- The beak of a small toy bird that sits still. It gives the face its character and has its own colour.
- It is held in an oval opening in the head, 11.7 mm high and 7.9 mm wide. Two ABS head halves, each with half the opening, close round it and are glued.
- Datum: the opening's back plane, at its centre. The head's wall is 1.5 mm thick and curves, so round the opening it lies at different places, roughly 2 to 5 mm forward of the datum.
- In front there is free space.
- No drive and no bearing load, but children will pull at it, and it must not come off as a small part.
- Output: 60,000 a year, used indoors.

What matters here is the grip in the head. The beak starts as an oval of 11.6 by 7.8 mm, which leaves about 0.14 mm for glue. For the first 4.5 mm it tapers by only 1 to 1.5 degrees, so it still nearly fills the opening where the head's curved wall meets it. A beak that curved from the start would leave a wide gap there.

From there it rounds off to a nose 10.5 mm long. A small hook is blended in at the tip, reaches 0.9 mm further and droops 4.1 mm below the centre line, which makes it a bird's bill and not a plain knob.

It is moulded in ABS, which glues well to the ABS head. The inside is hollow and open at the back, with a wall of about 1.3 mm, so a lump nearly 12 mm high doesn't sink. The taper and the open back let the core leave in a straight pull.

The model, in CadQuery:

```python
"""Small beak."""

import math
import cadquery as cq

BEAK_WALL = 1.3
BUDGIE_MOUTH = (5.8, 3.9)
BUDGIE_BEAK_L = 10.5
BUDGIE_BEAK = dict(half_h=BUDGIE_MOUTH[0], half_w=BUDGIE_MOUTH[1], length=BUDGIE_BEAK_L, straight=4.5)


def tan(degrees):
    return math.tan(math.radians(degrees))


def spindle(a, b, radius, seam=(0, 0, 1)):
    """A spheroid from a to b."""
    a, b = cq.Vector(a), cq.Vector(b)
    way = (b - a).normalized()
    plane = cq.Plane(origin=(a + b) * 0.5, xDir=way, normal=way.cross(cq.Vector(seam)))
    return (
        cq.Workplane(plane)
        .ellipseArc((b - a).Length / 2, radius, 0, 180, startAtCurrent=False)
        .close()
        .revolve(360, (0, 0, 0), (1, 0, 0))
    )


def bill(half_h, half_w, length, straight, wall=0.0):
    """A smooth oval nose along x: nearly straight at first, then round."""
    taper, start = 1 - straight * tan(1) / half_w, -1 if wall else 0
    reach = length - wall
    nose = (
        cq.Workplane("XY")
        .moveTo(reach, 0)
        .lineTo(start, 0)
        .lineTo(start, 1)
        .lineTo(straight, taper)
        .bezier([
            (straight, taper),
            (straight + 0.56 * (reach - straight), taper - 0.56 * (reach - straight) * tan(1) / half_w),
            (reach, 0.55 * taper),
            (reach, 0),
        ])
        .close()
        .revolve(360, (0, 0, 0), (1, 0, 0))
    )
    oval = cq.Matrix([[1, 0, 0, 0], [0, half_h - wall, 0, 0], [0, 0, half_w - wall, 0]])
    return cq.Workplane(obj=nose.val().transformGeometry(oval))


beak = (
    bill(**BUDGIE_BEAK)
    .union(spindle((6, 0.5), (BUDGIE_BEAK_L + 0.6, -3.6), 2))
    .cut(bill(**BUDGIE_BEAK, wall=BEAK_WALL))
)

result = beak
```
